The socket carries the contact blades on which a valve's plug sits, and takes the pull of the plug's screw. Datum: centre of its outer face, z outward.

- Housing, in PBT-GF30: a seat 12.6 mm square at the face and 4 mm deep, sides tapering 0.5°, above an 11 mm window. The outer faces lie flush.
- The leads are soldered to the blades outside the housing; the socket then goes in for good.
- Three blades, 2.6 × 0.5 mm, at x, y = (0, 4), (0, −4) and (−4, 0), broad sides toward the centre. They stand 7 mm out and 2.5 mm in. Each has a 1.1 mm hole at z = −2.
- A knurled M3 insert, 4 mm across and 4 mm long, at the centre.
- Plug screw tightened to 0.2 N m: about 0.2 / (0.2 × 0.003) = 330 N.
- 24 V DC, −10 to 50 °C.
- Make 200,000 a year.

Soldering outside the housing calls for a separate block that can be fixed in afterwards. Moulded in the housing's own PBT-GF30, it can be welded in by ultrasound, with no screws in a 12.6 mm square. Its sides taper 0.5° like the seat. If block and seat were the same size, a block only 0.05 mm too wide would stick 2.9 mm short of the bottom, so the block is 0.1 mm narrower, 12.5 mm square at the face. A flat inner face would give the ultrasound nothing to melt first. Four pointed ribs therefore stand on it, 0.5 mm high, 0.6 mm wide at the root and 10 mm long, along the sides of an 11.7 mm square, over the ledge round the window. They end short of the block's round corners. Their melt, 0.6 × 0.5 / 2 = 0.15 mm² in section, finds room in the gap beside the block, 0.05 × 4 = 0.2 mm², and at the window's edge, so the block can sink until the outer faces lie flush.

The block is moulded round the three blades. Plastic fills the hole in each, so plugging and unplugging cannot draw them out. The fourth side stays blank, as the contact pattern asks.

A through-hole takes the insert, pressed in hot. It is moulded at 3.6 mm: a hole of 4 mm, the insert's own size, would leave the knurls no plastic to sink into, and the insert would not hold. Over its full 4 mm length the insert then has π × 4 × 4 = 50 mm² of wall, so the screw's 330 N shears the plastic by 6.6 N/mm². Between the insert and each blade there remain 1.75 mm of plastic, ample insulation for 24 V, and outside the blades about 2 mm.

The model, in build123d:

```python
"""Socket."""

from build123d import *

DRAFT = 0.5
SOCKET_W = 12.5  # 0.1 narrower than its seat
SOCKET_T = 4
INSERT_HOLE = 3.6  # the insert's knurls, 4 across, sink into its wall
RIB_R, RIB_W, RIB_H, RIB_L = 5.85, 0.6, 0.5, 10  # from the centre to a rib's point; its root, height and length
BLADE_R, BLADE_W, BLADE_T, BLADE_OUT, BLADE_TAIL = 4, 2.6, 0.5, 7, 2.5
X, Y, Z = Vector(1, 0, 0), Vector(0, 1, 0), Vector(0, 0, 1)


def pocket(start, way, width, height, depth, radius=0.6, angle=DRAFT):
    """A drafted prism with round corners; width lies along x, or along y if x is its way."""
    with BuildPart() as part:
        with BuildSketch():
            RectangleRounded(width, height, radius)
        extrude(amount=depth)
        draft(part.faces().filter_by(Axis.Z, reverse=True), Plane.XY, angle)
    return Plane(start, x_dir=Y if way.X else X, z_dir=way) * part.part


BLADE_EYE, BLADE_HOLES = 1.1, (-SOCKET_T / 2, -SOCKET_T - BLADE_TAIL + 1.2)  # an anchor in the plastic, and the solder eye
POLE_PLACES = [Location((0, BLADE_R, 0), -90), Location((0, -BLADE_R, 0), -90), Location((-BLADE_R, 0, 0), 180)]  # contacts 1, 2 and earth, which is idle at 24 V


def make_blade():
    with BuildPart() as blade:
        with BuildSketch(Plane.YZ.offset(-BLADE_T / 2)):
            with Locations((0, BLADE_OUT)):
                RectangleRounded(BLADE_W, BLADE_OUT + SOCKET_T + BLADE_TAIL, 0.6, align=(Align.CENTER, Align.MAX))
            with Locations(*[(0, z) for z in BLADE_HOLES]):
                Circle(BLADE_EYE / 2, mode=Mode.SUBTRACT)
        extrude(amount=BLADE_T)
    return blade.part


def make_rib():
    """One of four that the ultrasound melts onto the ledge round the housing's window."""
    with BuildPart() as rib:
        with BuildSketch(Plane.XZ):
            Polygon((RIB_R - RIB_W / 2, -SOCKET_T), (RIB_R, -SOCKET_T - RIB_H), (RIB_R + RIB_W / 2, -SOCKET_T), align=None)
        extrude(amount=RIB_L / 2, both=True)
    return rib.part


with BuildPart() as socket:
    add(pocket((0, 0, 0), -Z, SOCKET_W, SOCKET_W, SOCKET_T, 1))
    add([Rot(0, 0, turn) * make_rib() for turn in (0, 90, 180, 270)])
    Hole(INSERT_HOLE / 2)
    add([place * make_blade() for place in POLE_PLACES], mode=Mode.SUBTRACT)

result = socket.part
```
